Two meshing gears, 10.8 mm apart, turn in opposite directions at 17 rev/s and work the wings of a toy bird through links; we need 400,000 a year, and the two cranks must always stand as mirror images. Each runs on a fixed 1.0 mm steel axle. Distances are ahead of the frame boss it runs against. The axle's head, 1.6 mm across and 0.5 mm high, is at 4.65 mm. An 8-tooth pinion, module 0.3, 20°, profile shift +0.5, spans 1.4 to 4.7 mm, its centre 6.72 mm from the axle. On the same centre a 10.8 mm wheel turns at 0.4 to 1.4 mm. The link's eye runs at 5.55 to 7.15 mm on a 0.8 mm pin, 2 mm off the axle, whose tip reaches back to 2.8 mm. The link pulls with 3.2 N at the sizing load, and the pair transmits up to 17.8 mN·m.

Module 0.3 at 10.8 mm between two equal gears gives 36 teeth. I set the teeth a quarter pitch, 2.5 degrees, off the crank pin. Two identical gears then mesh with their cranks mirrored, so one mould serves both sides.

Acetal slides well on steel; against its twin it wears faster, so the teeth get a little grease. The face is 1.2 mm wide, with a 0.8 mm web behind a recess; the rim under the teeth is about as thick, so the moulding shrinks evenly. The hub is 4.35 mm long to limit wobble on a bore with 0.1 mm of play. It is 2.8 mm thick at the web but steps down to 2.35, because the neighbouring wheel's edge passes only 1.33 mm from the axle's centre. A 2.2 mm boss gives the link pin a blind seat 2.6 mm deep, 0.02 mm tight. The gate sits in a small well beside the hub, where its pip touches nothing.

The part in CadQuery (millimetres):

```python
"""Crank gear. Z runs along the axle toward the frame, whose boss is at Z = 2.7: a place d ahead of the boss is at Z = 2.7 - d."""

import math
import cadquery as cq

DRAFT = 0.6
BLEND = 0.3
MODULE, PRESSURE_ANGLE, TOOTH_THINNING = 0.3, 20, 0.03
CRANK_TEETH = 36
GEAR_FRONT, CRANK_FACE, CRANK_WEB, CRANK_RIM_D = -1.8, 1.2, 0.8, 8.4
HUB_D, HUB_STEP, HUB_END_D, HUB_END = 2.8, 0.7, 2.35, 2.55  # the hub steps down well ahead of the neighbouring wheel, and ends END_PLAY short of the frame's boss
GATE_AT, GATE_PAD_D, WELL_D, WELL_DEPTH = (-2, 0), 2.0, 1.2, 0.2
THROW = 2
AXLE = (1.0, 8.5, 1.6, 0.5)
LINK_PIN = (0.8, 4.5, 1.3, 0.4)
PLAY, GRIP, END_PLAY, SEAT_FLOOR = 0.1, 0.02, 0.15, 0.6
LEAD_IN = 0.3
EDGE_BREAK = 0.1
LUG_D = 2.2
LUG_FRONT = -2.7
LINK_EYE_WIDTH = 1.6
LINK_FRONT = LUG_FRONT - END_PLAY - LINK_EYE_WIDTH
LINK_PIN_X = LINK_FRONT - END_PLAY
LINK_PIN_TIP = LINK_PIN_X + LINK_PIN[1]


def polar(radius, degrees, centre=(0, 0)):
    return (centre[0] + radius * math.cos(math.radians(degrees)), centre[1] + radius * math.sin(math.radians(degrees)))


CRANK_PHASE = 90 / CRANK_TEETH  # a quarter pitch, so that two like gears mesh with their cranks mirrored


def post(at, diameter, root, end):
    """A drafted round boss along Z, from its root to its end."""
    return cq.Workplane("XY", origin=(*at, root)).circle(diameter / 2).extrude(end - root, taper=DRAFT)


def pin_seat(at, diameter, mouth, floor, lead_in=LEAD_IN):
    """The room that a core pin leaves along Z: a bore with a lead-in at its mouth."""
    way = math.copysign(1, floor - mouth)
    return (
        cq.Workplane("XZ")
        .polyline([(0, mouth), (diameter / 2 + lead_in, mouth), (diameter / 2, mouth + way * lead_in), (diameter / 2, floor), (0, floor)])
        .close()
        .revolve(360, (0, 0), (0, 1))
        .translate((*at, 0))
    )


def gear_outline(teeth, front, shift=0.0, addendum=1.0, phase=0.0):
    """Involute teeth, the first one at phase."""
    pitch, angle = MODULE * teeth / 2, math.radians(PRESSURE_ANGLE)
    base, root, tip = pitch * math.cos(angle), pitch + MODULE * (shift - 1.25), pitch + MODULE * (shift + addendum)

    def half_tooth(radius):
        roll = math.acos(min(base / radius, 1))
        return math.degrees((math.pi / 2 + 2 * shift * math.tan(angle) - TOOTH_THINNING / MODULE) / teeth + math.tan(angle) - angle - math.tan(roll) + roll)

    middle_radius = base + 0.4 * (tip - base)
    outline = cq.Workplane("XY", origin=(0, 0, front))
    for k in range(teeth):
        middle = phase + 360 * k / teeth
        start = polar(root, middle - half_tooth(base))
        outline = outline.lineTo(*start) if k else outline.moveTo(*start)
        outline = (
            outline.lineTo(*polar(base, middle - half_tooth(base)))
            .threePointArc(polar(middle_radius, middle - half_tooth(middle_radius)), polar(tip, middle - half_tooth(tip)))
            .lineTo(*polar(tip, middle + half_tooth(tip)))
            .threePointArc(polar(middle_radius, middle + half_tooth(middle_radius)), polar(base, middle + half_tooth(base)))
            .lineTo(*polar(root, middle + half_tooth(base)))
        )
    return outline.close()


rear = GEAR_FRONT + CRANK_FACE
recess = post((0, 0), CRANK_RIM_D, GEAR_FRONT, rear - CRANK_WEB).faces(">Z").edges().fillet(BLEND)
gear = (
    gear_outline(CRANK_TEETH, GEAR_FRONT, phase=CRANK_PHASE)
    .extrude(CRANK_FACE)
    .cut(recess)
    .union(post((0, 0), HUB_D, rear, HUB_STEP))
)
# the hub runs into the web with a fillet
gear = gear.edges(cq.selectors.NearestToPointSelector((0, 0, rear))).fillet(BLEND)
gear = gear.union(post((0, 0), HUB_D, rear, GEAR_FRONT)).union(post((0, 0), HUB_END_D, HUB_STEP, HUB_END))
for end in (LUG_FRONT, LINK_PIN_TIP + SEAT_FLOOR):
    gear = gear.union(post((THROW, 0), LUG_D, rear, end))
gear = (
    gear.union(post(GATE_AT, GATE_PAD_D, rear, LUG_FRONT))
    .cut(post(GATE_AT, WELL_D, LUG_FRONT, LUG_FRONT + WELL_DEPTH))
    .cut(pin_seat((0, 0), AXLE[0] + PLAY, GEAR_FRONT, HUB_END, EDGE_BREAK))
    .cut(pin_seat((THROW, 0), LINK_PIN[0] - GRIP, LUG_FRONT, LINK_PIN_TIP))
)

result = gear
```
